- Closes the top of a small robot, guards its tyres and carries its sensors. 500 a year, indoors.
- Datum: top face, midway between the wheels; y rearward, z up.
- Body sides x ±75.5; six M3 nuts below at x ±68, y −71, 0, 71.
- Front wall: outer face y −98, top edge z −30. Sensor windows below it start at z −42 and stay open.
- Rear panel slopes up at 45 degrees to y 81.7, z −3.7. An antenna and plugs leave it, so within x ±55 stay short of y 88.
- Tyres: x 77.5 to 117.5, axles y ±53, tops z −17.5.
- A load carrier rises along the body sides within y ±25.
- Lidar: M3 at x ±20, y 0 and −40; its plug passes at y −48.
- Camera stand: M3 at (±30.3, 52.5) and (±36.3, 62.9). A plug passes near (−8, 33), 23 long in section: a grip 14 x 7.6 and, midway across its thickness, a tongue 9 x 4.5.
- Load: 200 N from a hand at y 60. The carrier's load goes into the body's sides.

The cover is one sheet of 1.5 mm aluminium 5052-H32, laser-cut with four folds. At 500 a year that avoids a large tool.

It is 190 mm wide, so at its full width it covers the inner 17.5 mm of each tyre. Between y ±26 it is cut back to the body's width, which lets the carrier rise straight past.

At the front it folds down at 45 degrees and then upright, with its outer face at y −100. That leaves 0.5 mm to the front wall. The lower edge hangs about 10 mm below the top of that wall at the middle, so the joint is covered, and it stays above the sensor windows.

At the rear the sheet splits. Two wings fold down over the backs of the tyres, while a flat tail 110 mm wide runs on to y 87, over the rear panel's edge and clear of the antenna. Reliefs of 1.5 mm separate them.

The camera's plug gets a 26 x 10 slot and the lidar's a 16 x 8 slot. Whether the flat deck holds 200 N is to be tested.

The model, in OpenSCAD:

```openscad
// Cover.

$fn = 96;
eps = 0.01;

SHEET = 1.5;
BEND_OUT = 2 * SHEET;  // every bend has an inside radius of one thickness
RELIEF = 1.5;
CORNER_R = 2;
M3_CLEAR = 3.4;
BODY_W = 151;
SCREW_X = 68;
SCREW_PITCH = 71;
COVER_W = 190;
COVER_FOLD_Y = 81;
NOSE_DROP = 19;
NOSE_EDGE = [[79, -36], [56, -38], [25, -38]];
NOSE_POINT_Z = -40.5;
WAIST_Y = 26;
SHOULDER_Y = 47;
WING_DROP = 16.5;
TAIL_W = 110;
TAIL_Y = 87;
LEAD_SLOT = [26, 10];  // passes the camera's angled USB plug
LEAD_Y = 33;
LIDAR_LEAD_HOLE = [0, -48];
ARCH_ANGLE = 30;
FOOT_SCREWS = [[78, -10], [90, -10]];  // along and across the ray
LIDAR_Y = -20;
LIDAR_SCREW_PITCH = 40;
HALF_W = BODY_W / 2;
FOLD_45 = BEND_OUT * tan(22.5);
LEAD_SLOT_AT = [(LEAD_SLOT[1] - LEAD_SLOT[0]) / 2, LEAD_Y];
DECK_SCREWS = [for (x = [-SCREW_X, SCREW_X], y = [-SCREW_PITCH, 0, SCREW_PITCH]) [x, y]];

nose_y = COVER_FOLD_Y + NOSE_DROP;
root = COVER_FOLD_Y - FOLD_45 - RELIEF;

// The four corners of a hole pattern.
function grid(pitch_x, pitch_y, x = 0, y = 0) =
    [for (i = [-1, 1], j = [-1, 1]) [x + i * pitch_x / 2, y + j * pitch_y / 2]];

// An outline from the [x, y, radius] points of its +x half.
function both_sides(points) = concat(
    points,
    [for (i = [len(points) - 1:-1:0]) let (p = points[i]) if (p[0] != 0) [-p[0], p[1], p[2]]]
);

// A point beside the ray on which a leg of the camera stand lies, from the lidar's axis.
function on_ray(along, across, side = 1) = [
    side * (along * sin(ARCH_ANGLE) + across * cos(ARCH_ANGLE)),
    along * cos(ARCH_ANGLE) - across * sin(ARCH_ANGLE)
];

function unit(v) = v / norm(v);

// The arc of radius r that rounds corner p between its neighbours.
function corner_arc(before, p, after, r, steps = 24) =
    let (
        a = unit(before - p),
        b = unit(after - p),
        half = acos(a * b) / 2,
        centre = p + unit(a + b) * r / sin(half),
        from = p + a * r / tan(half) - centre,
        start = atan2(from[1], from[0]),
        turn = (a[1] * b[0] - a[0] * b[1] > 0 ? 1 : -1) * (180 - 2 * half)
    )
    [for (k = [0:steps]) let (t = start + turn * k / steps) centre + r * [cos(t), sin(t)]];

// A polygon's points from [x, y, radius] corners.
function rounded(points) =
    let (n = len(points), flat = [for (p = points) [p[0], p[1]]])
    [for (i = [0:n - 1])
        each points[i][2] == 0
            ? [flat[i]]
            : corner_arc(flat[(i + n - 1) % n], flat[i], flat[(i + 1) % n], points[i][2])];

// The section of a folded sheet: the path runs along the outer face, and the metal lies to its left.
function folded(path, thickness = SHEET) =
    let (
        last = len(path) - 1,
        normals = [for (i = [0:last - 1]) let (run = unit(path[i + 1] - path[i])) [-run[1], run[0]]],
        back = [for (i = [0:last])
            let (a = normals[max(i - 1, 0)], b = normals[min(i, last - 1)])
            path[i] + (a + b) / (1 + a * b) * thickness]
    )
    rounded(concat(
        [for (i = [0:last]) [path[i][0], path[i][1], i == 0 || i == last ? 0 : 2 * thickness]],
        [for (i = [last:-1:0]) [back[i][0], back[i][1], i == 0 || i == last ? 0 : thickness]]
    ));

module slot(length, width) {
    hull()
        for (side = [-1, 1])
            translate([side * (length - width) / 2, 0])
                circle(d = width);
}

// What rounding takes off a corner at the origin, with the sheet in -x and -y.
module corner_waste(r) {
    difference() {
        translate([-r, -r])
            square(r + eps);
        translate([-r, -r])
            circle(r);
    }
}

module folded_sheet() {
    rotate([90, 0, 90])
        linear_extrude(COVER_W, center = true)
            polygon(folded([
                [COVER_FOLD_Y + WING_DROP, -WING_DROP],
                [COVER_FOLD_Y, 0],
                [-COVER_FOLD_Y, 0],
                [-nose_y, -NOSE_DROP],
                [-nose_y, NOSE_POINT_Z - 1]
            ]));
}

// the waist between the wheel guards
module waist() {
    for (side = [0, 1])
        mirror([side, 0, 0])
            translate([0, 0, -SHEET - eps])
                linear_extrude(2 * SHEET)
                    polygon([
                        [COVER_W / 2, -SHOULDER_Y],
                        [HALF_W, -WAIST_Y],
                        [HALF_W, WAIST_Y],
                        [COVER_W / 2, SHOULDER_Y],
                        [COVER_W / 2 + 1, SHOULDER_Y],
                        [COVER_W / 2 + 1, -SHOULDER_Y]
                    ]);
}

// the pointed lower edge of the nose
module nose_trim() {
    translate([0, -nose_y + SHEET + eps, 0])
        rotate([90, 0, 0])
            linear_extrude(SHEET + 2 * eps)
                polygon(rounded(both_sides([
                    [0, NOSE_POINT_Z, 60],
                    [NOSE_EDGE[2][0], NOSE_EDGE[2][1], 0],
                    [NOSE_EDGE[1][0], NOSE_EDGE[1][1], 0],
                    [NOSE_EDGE[0][0], NOSE_EDGE[0][1], 5],
                    [COVER_W / 2, -NOSE_DROP - FOLD_45, 0],
                    [COVER_W / 2 + 1, -NOSE_DROP - FOLD_45, 0],
                    [COVER_W / 2 + 1, NOSE_POINT_Z - 2, 0]
                ])));
}

// the gap between the two wings, with a relief at each side of the tail
module tail_gap() {
    translate([-TAIL_W / 2 - RELIEF, root, -2 * WING_DROP])
        cube([TAIL_W + 2 * RELIEF, 2 * WING_DROP, 2 * WING_DROP + eps]);
}

// the rounded corners at the ends of the wings
module wing_corners() {
    for (side = [0, 1])
        mirror([side, 0, 0])
            translate([0, COVER_FOLD_Y + WING_DROP, -WING_DROP])
                rotate([-45, 0, 0])
                    translate([0, 0, -SHEET - eps])
                        linear_extrude(SHEET + 2 * eps) {
                            translate([COVER_W / 2, 0])
                                corner_waste(CORNER_R);
                            translate([TAIL_W / 2 + RELIEF, 0])
                                mirror([1, 0])
                                    corner_waste(CORNER_R);
                        }
}

// the flat tail between the two wings
module tail() {
    translate([0, 0, -SHEET])
        linear_extrude(SHEET)
            polygon(rounded([
                [-TAIL_W / 2, root - eps, 0],
                [TAIL_W / 2, root - eps, 0],
                [TAIL_W / 2, TAIL_Y, CORNER_R],
                [-TAIL_W / 2, TAIL_Y, CORNER_R]
            ]));
}

module deck_holes() {
    feet = [for (screw = FOOT_SCREWS, side = [-1, 1]) on_ray(screw[0], screw[1], side) + [0, LIDAR_Y]];
    translate([0, 0, -SHEET - eps])
        linear_extrude(SHEET + 2 * eps) {
            for (at = concat(DECK_SCREWS, grid(LIDAR_SCREW_PITCH, LIDAR_SCREW_PITCH, 0, LIDAR_Y), feet))
                translate(at)
                    circle(d = M3_CLEAR);
            translate(LEAD_SLOT_AT)
                slot(LEAD_SLOT[0], LEAD_SLOT[1]);
            translate(LIDAR_LEAD_HOLE)
                slot(16, 8);  // passes the lidar's plug
        }
}

module cover() {
    difference() {
        folded_sheet();
        waist();
        nose_trim();
        tail_gap();
        wing_corners();
        deck_holes();
    }
    tail();
}

cover();
```
